Our vacuum pump weighs about 26 kg and must hang from a single hook with its inlet axis horizontal and level. Please design the loop that the hook takes.

It stands on the flat top wall of the pump's body, which is 3 mm 304L sheet with vacuum beneath. The centre of mass lies 186 mm behind the inlet face, on the body's centreline. Magnet yokes begin 66 mm to each side of that line and rise 4 mm above the wall. The pump's height limit leaves 80 mm above the wall.

The load is the pump's weight, 255 N, at room temperature. The loop stays on during baking at 250 °C, unloaded, and its attachment must not open a leak. We build 300 pumps a year, one loop on each.

A U of flat bar does this job with two bends and no welds of its own. I use 304L, 20 × 3 mm, the same alloy as the wall it is welded to, so the joint bears baking and needs no paint.

The loop is 42 mm wide and 52 mm high outside, which leaves an opening of 36 × 49 mm for the hook and stays well under the 80 mm limit. The hook passes through along the inlet axis. It bears on a bar only 20 mm wide, centred over the centre of mass, so it can sit at most 10 mm off; how level the pump then hangs is to be tested.

Taken as a simple beam between the legs, the top bar sees 255 × 39 / 4 = 2490 N·mm. Its section modulus is 20 × 3² / 6 = 30 mm³, so the stress is 83 MPa, about half the cold yield of 170 MPa. A 2 mm bar would reach about 190 MPa. The inside bend radius is 3 mm, one thickness.

The model, in build123d:

```python
"""Lifting loop. y runs down from the top of the bar to the pump's wall, and z runs back along the inlet axis."""

from build123d import *

LOOP_W, LOOP_T = 42, 3
LOOP_H = 52
LOOP_L = 20
LOOP_R = 3


def channel(width, first, second, t):
    """Middle line of a U with these outside sizes: its back lies on the x axis."""
    x = (width - t) / 2
    return [(-x, first), (-x, t / 2), (x, t / 2), (x, second)]


LIFTING_LOOP = (channel(LOOP_W, LOOP_H, LOOP_H, LOOP_T), LOOP_T, LOOP_R, LOOP_L)


def folded(line, t, radius, width):
    """A strip bent along a middle line in x and y, its width centred on z = 0."""
    with BuildPart() as strip:
        with BuildLine() as middle:
            FilletPolyline(*line, radius=radius + t / 2)
        with BuildSketch(Plane(line[0], x_dir=(0, 0, 1), z_dir=Vector(line[1]) - Vector(line[0]))):
            Rectangle(width, t)
        sweep(path=middle.wire())
    return strip.part


result = folded(*LIFTING_LOOP)
```
